In a medium-voltage fuse canister, 200 A must pass from a bolted bushing joint to the contact that holds the fuse's far pin. This part is the conductor between them. Measure x from the bushing's axis towards the fuse.

1. Two bushing faces clamp it, 12 mm apart and centred on the x axis, with a 5/8-11 stud through it at x = 0.
2. The rubber cavity round that joint is 38.5 mm across. Beyond it, up to x = 32, conductive rubber with a 31.6 mm bore must grip the part.
3. A cap with a 30 mm bore sits on it from x = 68 to 84 and must not slide further towards the bushing.
4. The fuse contact has an M22 × 1.5 shank 27 mm long and a 27 mm collar that seats at x = 84.
5. Keep the current density under 3.5 A/mm².
6. Ambient is −30 to +65 °C. Yearly need: 1,500.

The shank, the cap's seat and the thread lie on one axis, so the lug is turned from copper bar and only the spade is milled. ETP copper will do because nothing is brazed to it. Tin keeps the bolted faces from oxidising.

The spade is 12 mm thick to fill the gap between the bushings. Its 17 mm hole clears the 15.9 mm stud and leaves about 170 mm² beside it, so 200 / 170 = 1.2 A/mm². The end is rounded to 17 mm radius and clears the rubber cavity by 2.2 mm.

The 32 mm shank is 0.2 mm oversize on the radius for the rubber's bore. At x = 68 it steps down to 30.08 mm, a press fit for the cap, and the step stops the cap. The end is tapped 30 mm deep, 3 mm more than the contact's shank, so the collar seats before the thread bottoms. Round that thread there is still π × (15² − 11²) = 327 mm².

The model, in OpenSCAD:

```openscad
// Spade lug.

$fn = 96;

spade_t = 12;
spade_r = 16;
spade_end = 17;
spade_length = 22;
spade_hole = 17;
cap_x = 68;
lug_end_x = 84;
lug_seat_r = 15;
press_grip = 0.04;
socket_thread = 22;
socket_pitch = 1.5;

// A profile of [length, radius], revolved about the x axis.
module turned(profile) {
    rotate([0, 90, 0])
        rotate_extrude()
            polygon([for (p = profile) [p[1], p[0]]]);
}

lug_tap_depth = 30;
lug_drill_depth = 35;
lug_outside = [
    [-spade_end - 1, spade_r],
    [cap_x, spade_r],
    [cap_x, lug_seat_r + press_grip],
    [lug_end_x - 1.5, lug_seat_r + press_grip],
    [lug_end_x, lug_seat_r - 0.5]
];

// The profile of a blind tapped hole in an end face, from the face in to its drill point.
function tapped_hole(face, d, pitch, thread, depth) =
    let (core = (d - pitch) / 2)
    [
        [face, d / 2],
        [face - thread, d / 2],
        [face - thread, core],
        [face - depth, core],
        [face - depth - 0.6 * core, 0]
    ];

module lug() {
    difference() {
        turned(concat(
            [[-spade_end - 1, 0]],
            lug_outside,
            tapped_hole(lug_end_x, socket_thread, socket_pitch, lug_tap_depth, lug_drill_depth)
        ));

        // flats of the spade
        for (side = [-1, 1])
            translate([spade_length - 2 * spade_r, side * (spade_t + spade_r) / 2, 0])
                cube([4 * spade_r, spade_r, 4 * spade_r], center = true);

        // round end and stud hole
        rotate([90, 0, 0])
            linear_extrude(height = 2 * spade_t, center = true) {
                difference() {
                    translate([-2 * spade_r, -2 * spade_r])
                        square([2 * spade_r, 4 * spade_r]);
                    circle(r = spade_end);
                }
                circle(d = spade_hole);  // for the bushing's 5/8-11 UNC stud
            }
    }
}

lug();
```
